Two landing lamps hang under the front of a drone's hub, centred just outside the edge of its flat lower plate, and need a carrier screwed up against that plate. From the hub's centre, with the front toward −y, the plate offers free M6 threads at (±90, −390) mm; those at (±260, −390) mm hold its own screws. The lamps, 112 mm across and 0.38 kg each, are centred at (±185, −500) mm, each with M5 threads at (±20, −8) mm from its centre and a 5 mm lead rising from the middle. Button heads 9.5 mm wide and 2.75 mm high project from the plate at (±94, −487) and (±186, −449) mm; a drain at (0, −450) mm must stay open, and 10 mm screw heads at (±15, −541) mm must stay free. Twenty a year, in the open.

Each lamp has only one free thread near it, and a separate bracket on that alone could swing round its screw. A bracket could also share the plate's own screw at x = ±260 mm, but the pair would then take two parts instead of one, and longer screws there. I join both sides in one flat plate: its two screws, 180 mm apart, hold each other from turning.

The plate is 4 mm 6061-T6. Four 12 mm holes clear the button heads, which at 2.75 mm high disappear within the thickness. The carrier therefore lies flat against the hub, and a lamp can cover a head without touching it.

Between the lamps, a window of 140 × 90 mm leaves the drain open and saves weight. The strips behind and in front of it are 34 and 28 mm wide. The front edge stops at y = −528 mm, 8 mm short of the nearest screw heads.

Each lamp has a 20 mm hole for its lead and two 5.5 mm holes for its screws. With no bends needed, a laser cuts the whole piece, and clear anodising protects it.

The part in OpenSCAD (millimetres):

```openscad
/* Lamp bar. */

$fn = 96;

ARMS = 8;
ARM_STEP = 360 / ARMS;
CLEAR_M5 = 5.5;
CLEAR_M6 = 6.6;
FLANGE_X = 486;
FLANGE_Y = [-100, 0];
PACK_X = 175;
PACK_Y = 195;
PACK_LUG = [85, PACK_Y];
CABLE_HOLE = 20;
LAMP_X = 185;
LAMP_Y = -500;
LAMP_BAR_T = 4;
LAMP_SCREWS = [[-20, -8], [20, -8]];
LAMP_BAR_RELIEF = 12;
LAMP_BAR = [[-112, -376, 10], [-245, -470, 30], [-245, -548, 25], [-125, -548, 25], [-100, -528, 20]];
LAMP_SPACER = [PACK_X - PACK_LUG[0], -PACK_Y - PACK_LUG[1]];
WINDOW = [140, 90];
WINDOW_Y = -455;
WINDOW_R = 20;
eps = 0.01;

function unit(v) = v / norm(v);
function xy(c) = [c[0], c[1]];

// Points of the arc of radius r that rounds the corner at spot.
function rounded(before, spot, after, r) =
    let (
        back = unit(before - spot),
        on = unit(after - spot),
        half = acos(back * on) / 2,
        inward = unit(back + on),
        centre = spot + inward * r / sin(half),
        middle = atan2(-inward[1], -inward[0]),
        sweep = (cross(on, back) > 0 ? 1 : -1) * (90 - half),
        steps = ceil($fn * (90 - half) / 180)
    )
    [for (i = [0 : steps])
        let (a = middle + sweep * (2 * i / steps - 1))
        centre + r * [cos(a), sin(a)]];

// Corners of one half, and their mirror image across the y axis.
function both_sides(half) = concat(
    half,
    [for (i = [len(half) - 1 : -1 : 0]) [-half[i][0], half[i][1], half[i][2]]]
);

// A face through corners [x, y, radius].
module outline(corners) {
    n = len(corners);
    polygon([
        for (k = [0 : n - 1])
            each rounded(
                xy(corners[(k + n - 1) % n]),
                xy(corners[k]),
                xy(corners[(k + 1) % n]),
                corners[k][2]
            )
    ]);
}

module mirrored() {
    children();
    mirror([1, 0]) children();
}

module hole(d) {
    translate([0, 0, -eps])
        cylinder(d = d, h = LAMP_BAR_T + 2 * eps);
}

difference() {
    linear_extrude(LAMP_BAR_T)
        outline(both_sides(LAMP_BAR));

    translate([0, WINDOW_Y, -eps])
        linear_extrude(LAMP_BAR_T + 2 * eps)
            offset(r = WINDOW_R)
                square(WINDOW - 2 * [WINDOW_R, WINDOW_R], center = true);

    mirrored() {
        translate(LAMP_SPACER) hole(CLEAR_M6);

        rotate(-90 + ARM_STEP / 2)
            for (y = FLANGE_Y)
                translate([FLANGE_X, y]) hole(LAMP_BAR_RELIEF);

        translate([LAMP_X, LAMP_Y]) {
            hole(CABLE_HOLE);
            for (spot = LAMP_SCREWS)
                translate(spot) hole(CLEAR_M5);
        }
    }
}
```
